Two of these, so 10,000 a year, hold the ends of a hardened 2 mm gear pin (m6, so 2.002 to 2.008 mm) in a servo's aluminium case. Their blind seats are 3.5 mm across and 1.7 and 1.8 mm deep, with floors 15.15 mm apart; the pin floats between them and is 14.8 to 15 mm long, with 0.2 mm chamfers. The pin may turn slowly in them and pushes sideways with up to 440 N, while hardened gears of 300 and 5,350 rpm run in grease against their inner ends and must not touch the aluminium.

A steel pin would hammer a bare aluminium hole oval, and the gears need something to run against that won't seize. Phosphor bronze does both jobs. The bush is turned from bar and reamed.

It is 2 mm long, more than either seat is deep, so it stands 0.2 to 0.3 mm proud. That end is the gears' thrust face, and no separate washer is needed. Outside it is 3.53 mm, a press fit of 0.03 in the seat, with 0.2 mm chamfers to lead it in from either end, so it can't be fitted the wrong way round.

The bore is 2.01 mm with an H6 tolerance, so 2.010 to 2.016, which gives the pin 0.002 to 0.014 of play. Pressing closes it slightly, so it is lapped to size afterwards. With the shortest pin and all chamfers taken off, 1.35 mm of length bears: 440 / (2 x 1.35) = 163 MPa, acceptable for a pin that hardly turns.

CAD program (CadQuery, mm):

```python
"""Pin bush."""

import cadquery as cq

centre_pin_d = 2
bush_d, bush_l, bush_play, bush_press, bush_lead, bush_mouth = 3.5, 2, 0.01, 0.03, 0.2, 0.1

pin_d = centre_pin_d

bush = (
    cq.Workplane("XY")
    .circle((bush_d + bush_press) / 2)
    .extrude(bush_l)
    .edges("%CIRCLE")
    .chamfer(bush_lead)
    .cut(cq.Workplane("XY").circle((pin_d + bush_play) / 2).extrude(bush_l))
)
bush = (
    bush.edges("%CIRCLE")
    .filter(lambda e: abs(e.radius() - (pin_d + bush_play) / 2) < 1e-4)
    .chamfer(bush_mouth)
)

result = bush
```
